Inside a robot's wrist, the cam of a gear slides onto an 8 mm motor shaft with a key and must be held against the shaft's shoulder; this part does that, using the M3 thread in the shaft's end. The shaft stands 7.2 mm out of the cam's flat face, and all this turns at up to 5,000 rpm inside a 12 mm bore, where the next part begins 12.7 mm from the cam's face. The space is closed and greased, the key carries the torque, and the yearly need is 300.

The shaft end stands proud of the cam, so a plain washer under the screw would clamp the shaft and leave the cam loose. A cup bridges the difference: its rim presses on the cam and its floor takes the screw.

The cup is 7.5 mm deep, 0.3 mm more than the shaft's projection, so the screw always pulls on the cam. The bore is 8.1 mm, an easy slide over the shaft. The outside is 11 mm, which runs with 0.5 mm all round in the 12 mm bore.

With a 1.5 mm floor the cap is 9 mm long. A 3 mm screw head brings that to 12 mm, 0.7 mm short of the next part. It is turned from C45 in one clamping, for a square rim, and blackened.

The part in build123d (millimetres):

```python
"""J6 shaft cap. The end screw draws it against the wave generator, and that against the shaft's shoulder."""

from collections import namedtuple
from build123d import *

Thread = namedtuple("Thread", "pitch core clear sink head key")
METRIC = {3: Thread(0.5, 2.5, 3.4, 6, 5.5, 2.5), 4: Thread(0.7, 3.3, 4.5, 8, 7, 3), 5: Thread(0.8, 4.2, 5.5, 9.5, 8.5, 4), 6: Thread(1, 5, 6.6, 11, 10, 5), 8: Thread(1, 7, 9, 14, 13, 6)}  # M8 is the fine thread, M8 x 1
Servo = namedtuple("Servo", "watts torque peak frame flange stator brake length pilot pcd screw holes shaft shaft_length key key_end plug grams")
SERVO_50 = Servo(50, 0.16, 0.56, 40, 5, 40, 24, 80, 30, 46, 4, 2, 8, 25, 3, 17, 5, 480)
END_SCREW = (3, 8)
FLAT_CAM = 9.8
J6_CAP = (11, 1.5, 0.3)  # across, floor, and the gap over the shaft's end
J6_MOTOR_X, J6_BACK = 35, 43


def turned(profile, axis=Axis.Z):
    """A solid of revolution from (radius, place along the axis) points."""
    out = Vector(0, 0, 1) if axis == Axis.X else Vector(1, 0, 0)
    return Solid.revolve(Face(Wire.make_polygon([out * r + axis.direction * h for r, h in profile])), 360, axis)


J6_CAP_DEPTH = J6_MOTOR_X + SERVO_50.shaft_length + J6_CAP[2] - J6_BACK - FLAT_CAM
J6_CAP_H, J6_CAP_BORE = J6_CAP_DEPTH + J6_CAP[1], SERVO_50.shaft + 0.1

hole = METRIC[END_SCREW[0]].clear / 2
with BuildPart() as cap:
    add(turned([(J6_CAP_BORE / 2, 0), (J6_CAP[0] / 2, 0), (J6_CAP[0] / 2, J6_CAP_H), (hole, J6_CAP_H), (hole, J6_CAP_DEPTH), (J6_CAP_BORE / 2, J6_CAP_DEPTH)]))

result = cap.part
```
